- Chassis of a hand-held roughness tester; it stands on the measured work. Datum: front edge x = 0, probe centre y = 0, work z = 0 (mm).
- Probe tube, 9.5 diameter, axis z 5.4, front end at x 18 when drawn in, slides lengthwise below. It may tip up 0.5° about x 114, z 7.4, but not over 1°. Fingers must reach it from below around x 20 to 40.
- A 10 wide carrier passes down to it, sweeping x 97 to 125.
- Drive frame on z 14, x 54 to 92, y -14.5 to 5.5: M3 at x 64 and 82, y -10. Motor: M2 at x 22 and 27, y 7.
- Cover: outline 140 x 54, +y side bulging 4, rim z 5; 2.9 screws at x 39 and 101, y ±18, heads 2.4 high.
- Board at y 10: M2.5 at x 8.2, 36, 76, 131, z 10. Cell holder at y -14.5: M2.5 at x 46 and 94, z 9.5.
- Front guard: M3 at y ±11, z 2.7.
- 1,500 a year.

Nearly everything here runs lengthwise, so I start from an extruded 6063 profile and mill only what the profile cannot give: true faces, the outline and the openings. It is anodised black.

The probe gets a channel 12 mm wide and 11.5 mm high. That leaves 1.35 mm above the tube, so the roof stops it at about 0.8°. The roof is 2.5 mm thick under the drive.

Two rails, 8.5 mm wide with a 1 mm outer chamfer, stand on the work. They are cut away from x 20 to 44 to let the fingers in. The flange is 1.5 mm thick with its underside at z 3.5, so the cover's screw heads stay 1.1 mm off the work.

The carrier's slot runs from x 92 to 128 and is 11.5 mm wide, 0.75 mm clear on each side. The deck stops 2.4 mm short of both ends, which leaves room for the cover's walls.

The part in FreeCAD (millimetres):

```python
"""Base."""

import math

import FreeCAD as App
import Part
from FreeCAD import Vector

LENGTH = 140
WIDTH = 54
CORNER = 3.5
MID_X = LENGTH / 2
RIM_Z = 5
BULGE, BULGE_X, BULGE_BLEND = 4, 24, 60
POSTS = [(MID_X + x, y) for x in (-31, 31) for y in (-18, 18)]
RAIL_Y, RAIL_Z, RAIL_CHAMFER, CHANNEL_R, CHANNEL_Z = 14.5, 3.5, 1, 6, 5.5
SHEATH_HOLES = [(y, 2.7) for y in (-11, 11)]  # ISO 261 M3
DECK_Z, DECK_Y, DECK_END = 14, 10, 2.4
SLOT_X, SLOT, FINGER_X, FINGER_L = 110, (36, 11.5, 3.5), 32, 24
MAIN_SCREWS = [(x, 10) for x in (8.2, 36, 76, 131)]
SHEATH_THREAD, FRAME_THREAD, ANGLE_THREAD, HOLDER_THREAD = 6, 6.5, 3.8, 5.5
HOLDER_SCREWS = [(x, 4.5) for x in (-24, 24)]
SCREW_Y = -9
STROKE = 20
SADDLE = (8, 19, 14)
FRAME_X = 54
FRAME_WALL = 5
FRAME_L = 2 * FRAME_WALL + SADDLE[0] + STROKE
FRAME_SCREWS = [(x, -10) for x in (10, FRAME_L - 10)]
MOTOR_X = 34
ANGLE_T = 1
ANGLE_SCREWS = [(x, 7 - SCREW_Y) for x in (-13, -8)]
PITCH = {1.6: 0.35, 2: 0.4, 2.5: 0.45, 3: 0.5}  # ISO 261 coarse


def holes(way, points, d, depth):
    """Cylinders that sink along a way from points on a face."""
    return [Part.makeCylinder(d / 2, depth, Vector(*point), Vector(*way)) for point in points]


def tapped(way, points, d, depth):
    """Blind threads, with the core hole three pitches deeper."""
    return holes(way, points, d, depth) + holes(way, points, d - PITCH[d], depth + 3 * PITCH[d])


def upright_edges(shape, height):
    """The edges of a prism on the XY plane that join its bottom and top."""
    return [e for e in shape.Edges if abs(e.CenterOfMass.z - height / 2) < 0.01]


def plan(y0, y1):
    """A rectangle whose far side bulges, as a prism."""
    bulge_r = ((MID_X - BULGE_X) ** 2 + BULGE ** 2) / (2 * BULGE)
    angle = math.acos((bulge_r - BULGE + BULGE_BLEND) / (bulge_r + BULGE_BLEND))
    blend_x = MID_X - (bulge_r + BULGE_BLEND) * math.sin(angle)

    # The blend's start, middle and end, from the straight side to the bulge
    left = [Vector(blend_x + BULGE_BLEND * math.sin(a), y1 + BULGE_BLEND * (1 - math.cos(a)), 0)
            for a in (0, angle / 2, angle)]
    right = [Vector(LENGTH - p.x, p.y, 0) for p in left]

    sides = Part.makePolygon([left[0], Vector(0, y1, 0), Vector(0, y0, 0),
                              Vector(LENGTH, y0, 0), Vector(LENGTH, y1, 0), right[0]])
    arcs = [Part.Arc(right[0], right[1], right[2]).toShape(),
            Part.Arc(right[2], Vector(MID_X, y1 + BULGE, 0), left[2]).toShape(),
            Part.Arc(left[2], left[1], left[0]).toShape()]
    prism = Part.Face(Part.Wire(sides.Edges + arcs)).extrude(Vector(0, 0, DECK_Z))
    ends = [e for e in upright_edges(prism, DECK_Z)
            if min(abs(e.CenterOfMass.x), abs(e.CenterOfMass.x - LENGTH)) < 0.01]
    return prism.makeFillet(CORNER, ends)


def base_section():
    """The base's profile: datum rails, flange and deck round the pickup channel."""
    near, far = -WIDTH / 2 - 1, WIDTH / 2 + BULGE + 1
    points = [(CHANNEL_R, CHANNEL_Z), (CHANNEL_R, 0),
              (RAIL_Y - RAIL_CHAMFER, 0), (RAIL_Y, RAIL_CHAMFER), (RAIL_Y, RAIL_Z),
              (far, RAIL_Z), (far, RIM_Z), (DECK_Y, RIM_Z), (DECK_Y, DECK_Z), (-RAIL_Y, DECK_Z), (-RAIL_Y, RIM_Z),
              (near, RIM_Z), (near, RAIL_Z), (-RAIL_Y, RAIL_Z), (-RAIL_Y, RAIL_CHAMFER), (RAIL_CHAMFER - RAIL_Y, 0),
              (-CHANNEL_R, 0), (-CHANNEL_R, CHANNEL_Z)]
    outline = Part.makePolygon([Vector(0, y, z) for y, z in points])
    arch = Part.Arc(Vector(0, -CHANNEL_R, CHANNEL_Z), Vector(0, 0, CHANNEL_Z + CHANNEL_R),
                    Vector(0, CHANNEL_R, CHANNEL_Z)).toShape()
    return Part.Face(Part.Wire(outline.Edges + [arch]))


base = base_section().extrude(Vector(LENGTH, 0, 0))
base = base.common(plan(-WIDTH / 2, WIDTH / 2))

cuts = [Part.makeBox(2 * DECK_END, WIDTH, DECK_Z, Vector(x - DECK_END, -WIDTH / 2, RIM_Z)) for x in (0, LENGTH)]

slot_l, slot_w, slot_r = SLOT
slot = Part.makeBox(slot_l, slot_w, DECK_Z, Vector(SLOT_X - slot_l / 2, -slot_w / 2, 0))
cuts.append(slot.makeFillet(slot_r, upright_edges(slot, DECK_Z)))

# A gap in the rails lets the fingers at the pickup's trunk
cuts.append(Part.makeBox(FINGER_L, WIDTH, RAIL_Z, Vector(FINGER_X - FINGER_L / 2, -WIDTH / 2, 0)))

cuts += holes((0, 0, -1), [(x, y, RIM_Z) for x, y in POSTS], 3.2, 2)
cuts += tapped((0, 1, 0), [(MID_X + x, -RAIL_Y, RIM_Z + z) for x, z in HOLDER_SCREWS], 2.5, HOLDER_THREAD)
cuts += tapped((0, 0, -1), [(FRAME_X + x, y, DECK_Z) for x, y in FRAME_SCREWS], 3, FRAME_THREAD)
cuts += tapped((0, 0, -1), [(MOTOR_X + ANGLE_T + x, SCREW_Y + y, DECK_Z) for x, y in ANGLE_SCREWS], 2, ANGLE_THREAD)
cuts += holes((0, -1, 0), [(x, DECK_Y, z) for x, z in MAIN_SCREWS], 2.5, 9)
cuts += tapped((1, 0, 0), [(0, y, z) for y, z in SHEATH_HOLES], 3, SHEATH_THREAD)

for tool in cuts:
    base = base.cut(tool)

result = base.removeSplitter()
Part.show(result)
```
